Nurses sign for deliveries on a touch screen on the robot's flat roof. Please design the housing round that screen. The screen leans back 36 degrees from level. Measure up the slope from the line where the housing's face plane meets the roof.

The screen has a cover glass, 165 mm up the slope by 245 mm wide and 2 mm thick, and a body behind it of 149 x 229 x 7 mm. The glass is centred 88 mm up and gets taped on from the front. Plug and cable need another 40 mm behind it. A sheet-metal stand, made to suit, closes the back and carries the housing. At the upper edge, in the middle, goes a push-in signal lamp for a 12 mm hole in a 3 mm wall, with an 18 mm rim.

Other fittings on the roof leave 320 mm of width. Disinfectant wipes, finger pressure, 200 a year.

I make it a shallow tray with an open back, vacuum formed in ABS, with its window and sloping foot trimmed on the router. The lamp asks for a 3 mm wall, and that is stiff enough for fingers.

The face is 178 mm up the slope and 260 mm wide. After edges rounded to 6 mm, that leaves just enough flat for the glass and its tape. The window is 151 x 231 mm: the screen's body drops in with 1 mm all round, and the glass laps the edge by 7 mm, so wipes don't reach the inside.

The tray is 66 mm deep, which takes the body, plug and cable. Its sides spread by 3 degrees towards the back, so it leaves the tool.

The foot is cut along the roof's plane. The thin wedge that this would leave at the front is trimmed off square, 4.1 mm up the slope, where the wall has its full thickness. The lamp's hole lies 15 mm below the face in the upper wall. Its 18 mm rim reaches up to 6 mm below the face, while the rounded edge runs down to 5.7 mm, so the rim lies flat on the wall. With the hole at 13 mm the rim would reach up to 4 mm: at the top it would stand off the wall by 0.2 mm, and wipes would leave wet behind it.

CAD program (CadQuery, mm):

```python
"""Screen pod. A shallow tray round the touch screen; z = 0 is its face, x runs up the slope from the line where that face's plane meets the roof."""

import math
import cadquery as cq

POD_HALF = 130
POD_SLOPE = 36
POD_FACE = 178
POD_DEPTH = 66
POD_WALL, POD_EDGE, POD_CORNER, POD_DRAFT = 3, 6, 14, 3
SCREEN = (149, 229, 7)
SCREEN_AT = 88
BEACON_AT, BEACON_D = 15, 12  # so deep that the lamp's 18 mm rim clears the rounded edge


def pad(size, r):
    """A rectangle with round corners."""
    return cq.Sketch().rect(*size).vertices().fillet(r)


def tub(low, top, draft, edge, inset, size, corner, at):
    """A plan drawn up with draft to a rounded top edge; inset gives the face that far inside."""
    return (
        cq.Workplane("XY", origin=(*at, low))
        .placeSketch(pad([v - 2 * inset for v in size], corner - inset))
        .extrude(top - inset - low, taper=draft)
        .faces(">Z")
        .edges()
        .fillet(edge - inset)
    )


SLOPE = math.tan(math.radians(POD_SLOPE))
POD_LEAN = math.tan(math.radians(POD_DRAFT))
POD_RIM = (POD_FACE + POD_DEPTH * POD_LEAN, POD_HALF + POD_DEPTH * POD_LEAN)
POD_BACK = cq.Plane(
    origin=(POD_FACE + BEACON_AT * POD_LEAN, 0, -BEACON_AT),
    xDir=(0, 1, 0),
    normal=(1, 0, POD_LEAN),
)


def pod_form(inset=0):
    lead = 2 * POD_CORNER  # the form runs on past the toe, and is trimmed there
    return tub(
        -POD_DEPTH, 0, POD_DRAFT, POD_EDGE, inset,
        (POD_RIM[0] + lead, 2 * POD_RIM[1]), POD_CORNER, ((POD_RIM[0] - lead) / 2, 0),
    )


def screen_window():
    return pad((SCREEN[0] + 2, SCREEN[1] + 2), 4)


# the space above the roof, from the toe up the slope
toe, far = POD_WALL / SLOPE, POD_RIM[0] + 20
above_roof = (
    cq.Workplane("XZ")
    .polyline([(toe, 10), (toe, -POD_WALL), (far, -far * SLOPE), (far, 10)])
    .close()
    .extrude(POD_RIM[1] + 20, both=True)
)

window = (
    cq.Workplane("XY", origin=(SCREEN_AT, 0, 0))
    .placeSketch(screen_window())
    .extrude(-POD_WALL)
)
beacon = cq.Workplane(POD_BACK).circle(BEACON_D / 2).extrude(-2 * POD_WALL)

outside, inside = pod_form(), pod_form(POD_WALL)
result = outside.cut(inside).intersect(above_roof).cut(window).cut(beacon)
```
